- One of two round bearings on which a telescope tube tilts. Friction alone must hold the aim.
- Tilting weight: 121 N, shared by both bearings. Each rests in a V with faces 40° from vertical, on two polyethylene pads; expect friction of about 0.2. The V is cut to suit the bearing.
- All four pads together must hold at least 2.1 N m, and the tube must still move with 10 N at 975 mm from the axis.
- Datum: outer face of the tube's box, on the tilt axis. The pads span 3 to 19 mm out from it; a wall stands at 20 mm.
- The box presents a 6 mm dowel standing 12 mm out on the axis, and three 4 mm wood screws on a 50 mm radius, reaching 12 mm out.
- Damp nights; 100 a year.

Friction sets the diameter. The pads carry 121 / sin 40° = 188 N in all, so holding 2.1 N m takes a radius of at least 2.1 / (188 × 0.2) = 56 mm. I choose a 152.4 mm disc. It gives 2.9 N m, a margin for slippery nights, and moves with about 3 N at the mouth.

Plywood 18 mm thick covers 15 of the pads' 16 mm and stays 2 mm off the wall. The router cuts the rim in one continuous path, which keeps it round, and varnish gives the sliding face.

A 6.1 mm hole in the middle, 12.5 mm deep, takes the dowel and centres the disc on the axis. Around it are three 2.8 mm pilot holes, also 12.5 mm deep. None of the holes breaks through the outer face.

CAD program (FreeCAD, mm):

```python
"""Side bearing. The drilled face, at z = PLY, lies on the box (the datum); z = 0 is the outer face."""

import math

import FreeCAD as App
import Part
from FreeCAD import Vector

INCH = 25.4
PLY = 18  # plywood sold as 3/4 in
PILOT = 2.8
FACE_SCREW = 30
DOWEL_HOLE = 6.1
DOWEL_IN_FACE = 12
DOWEL_FACE_DEPTH = DOWEL_IN_FACE + 0.5
BEARING_D = 6 * INCH
BEARING_SCREWS = (50, 0, 360, 3)  # radius, start angle, sweep, count


def pilot_depth(screw, through):
    return screw - through + 0.5


disc = Part.makeCylinder(BEARING_D / 2, PLY)

holes = [Part.makeCylinder(DOWEL_HOLE / 2, DOWEL_FACE_DEPTH, Vector(0, 0, PLY - DOWEL_FACE_DEPTH))]

radius, start, sweep, count = BEARING_SCREWS
depth = pilot_depth(FACE_SCREW, PLY)
for i in range(count):
    angle = math.radians(start + i * sweep / count)
    position = Vector(radius * math.cos(angle), radius * math.sin(angle), PLY - depth)
    holes.append(Part.makeCylinder(PILOT / 2, depth, position))

disc = disc.cut(holes)

result = disc
Part.show(result)
```
